Under a robotic mower, a screwed-on hatch closes the battery bay, and we need the piece that keeps hose water (IP66) out of that joint and stops the pack rattling. Take the middle of the bay's opening as datum. The opening is 66 mm long and 160 wide, in a flat face. The hatch has a recess 76 by 176 mm with 5 mm corners, 3 mm deep, its middle 1 mm ahead of the datum, and its rim closes flat against the face. The pack, 62 by 156 mm and 0.8 kg, is centred on the datum with its underside level with the face. A foam pad, 22 by 100 mm and 4.5 mm thick, is squeezed into the 3 mm between the pack's top and the bay's roof, and presses the pack down. A pull strap, 100 by 20 mm, lies folded under the pack and hangs down 2.2 mm. We build 60,000 mowers a year, with one each.

One flat frame can do both jobs if it bears on the bay's rim and on the pack's edge at once. I cut it from closed-cell foam, which doesn't soak up water, on a steel-rule die; a moulded rubber seal would need its own tool and press harder on the hatch.

The outline is 75.4 by 175.4 mm, 0.3 mm inside the recess all round, so it drops in and finds its own place. It covers the rim by 3.7 mm at the back, 5.7 at the front and 7.7 at the ends. At 4.5 mm thick in a 3 mm recess it is squeezed by a third, and the hatch's solid rim sets that squeeze, not the screws.

The window is 52 by 146 mm. That leaves 5 mm of foam under the pack's edge on every side, and gives the strap the full 3 mm of depth to lie in.

CAD program (OpenSCAD, mm):

```openscad
// Hatch gasket. Seals the bay, and cushions the battery's edge from below.
// x is forward and z up; the middle of the bay's opening lies at x = -64, y = 0, and z = 0 is the floor of the hatch's recess, 3 mm below the face.

$fn = 96;

BAY_X = [-97, -31];
BAY_Y = 80;
BATTERY = [62, 156, 44];  // twelve 18650 cells, six in series
FOAM = 4.5;

// A rectangle with rounded corners, moved outward by grow.
module rect(x0, x1, y0, y1, radius, grow = 0) {
    translate([x0 + radius, y0 + radius])
        offset(r = radius + grow)
            square([x1 - x0 - 2 * radius, y1 - y0 - 2 * radius]);
}

module around(centre, size, radius) {
    rect(centre[0] - size[0] / 2, centre[0] + size[0] / 2,
         centre[1] - size[1] / 2, centre[1] + size[1] / 2, radius);
}

module hatch_dish(grow = 0) {
    rect(BAY_X[0] - 4, BAY_X[1] + 6, -BAY_Y - 8, BAY_Y + 8, 5, grow);
}

module gasket_window() {
    around([(BAY_X[0] + BAY_X[1]) / 2, 0], [BATTERY[0] - 10, BATTERY[1] - 10], 5);
}

module gasket() {
    linear_extrude(FOAM)
        difference() {
            hatch_dish(-0.3);
            gasket_window();
        }
}

gasket();
```
